The lid of a portable console is held shut by a swinging hook 36 mm wide, and this piece, fixed in the base, is what the hook grips, 300 a year. Taking the case's front face and the deck's top as datum, the shut hook has a shank that reaches 3 mm back and a tip that reaches 5.5 mm back, lying between 2.2 and 6 mm down; the deck is 11 mm thick, with a notch 42.4 mm wide and 8.5 deep and two M3 threads in its underside, 24 mm apart and 15.75 mm back. The front wall is 2.5 mm thick and cut down to 7.5 mm below the deck's top at the notch. The hook's ramp strikes the piece at every closing, and lifting the console by its lid pulls on it with 50 N.

The hook rubs here at every closing, so I choose stainless 303, milled from bar and blackened, rather than anodised aluminium whose coat would wear through at the edge.

The lip starts 3.5 mm back, 0.5 clear of the hook's shank, and so overlaps the tip by 2 mm. Its underside is 1.7 mm down, which gives the hook 0.5 mm of play to drop in. The lip's top is flush with the deck. Behind the tip the throat has 0.8 mm to spare, and a keyseat cutter reaches it from the front.

A 2 mm neck carries the lip. With 50 N acting 2.8 mm from its middle, over 38 mm of width, it sees about 6 MPa. Below, a 4 mm thick foot runs back under the deck to the two screws, so the pull presses the foot up against the deck instead of loading the threads alone. The front stays 0.3 mm behind the wall.

The part in FreeCAD (millimetres):

```python
"""Catch, drawn in its place in the console: the case's front face is at y = -149.75, the deck's top at z = 65, and +y runs back."""

import FreeCAD as App
import Part
from FreeCAD import Vector

DEPTH = 299.5
WALL = 2.5
REAR = DEPTH / 2
TOP = 65
DECK_T = 11
UNDER = TOP - DECK_T
FIT = 0.2
CATCH_W, CATCH_LIP, CATCH_BACK, CATCH_SILL, CATCH_UNDER = 38, 3.5, 8.5, 57.5, TOP - 1.7
CATCH_SCREWS = [(x, -134) for x in (-12, 12)]
OVERLAP = 2
CLEAR_3 = 3.4

CATCH_FRONT, CATCH_END, CATCH_LOW = WALL + 0.3 - REAR, CATCH_SCREWS[0][1] + 5, UNDER - 4
CATCH_THROAT, CATCH_RISER = CATCH_LIP + OVERLAP + 0.8 - REAR, CATCH_BACK - FIT - REAR

lip = CATCH_LIP - REAR
profile = [
    (CATCH_FRONT, CATCH_LOW), (CATCH_FRONT, CATCH_SILL),
    (CATCH_THROAT, CATCH_SILL), (CATCH_THROAT, CATCH_UNDER),
    (lip, CATCH_UNDER), (lip, TOP),
    (CATCH_RISER, TOP), (CATCH_RISER, UNDER),
    (CATCH_END, UNDER), (CATCH_END, CATCH_LOW),
]
points = [Vector(-CATCH_W / 2, y, z) for y, z in profile]
catch = Part.Face(Part.makePolygon(points + points[:1])).extrude(Vector(CATCH_W, 0, 0))
for x, y in CATCH_SCREWS:
    catch = catch.cut(Part.makeCylinder(CLEAR_3 / 2, UNDER - CATCH_LOW, Vector(x, y, CATCH_LOW)))

result = catch
Part.show(result)
```
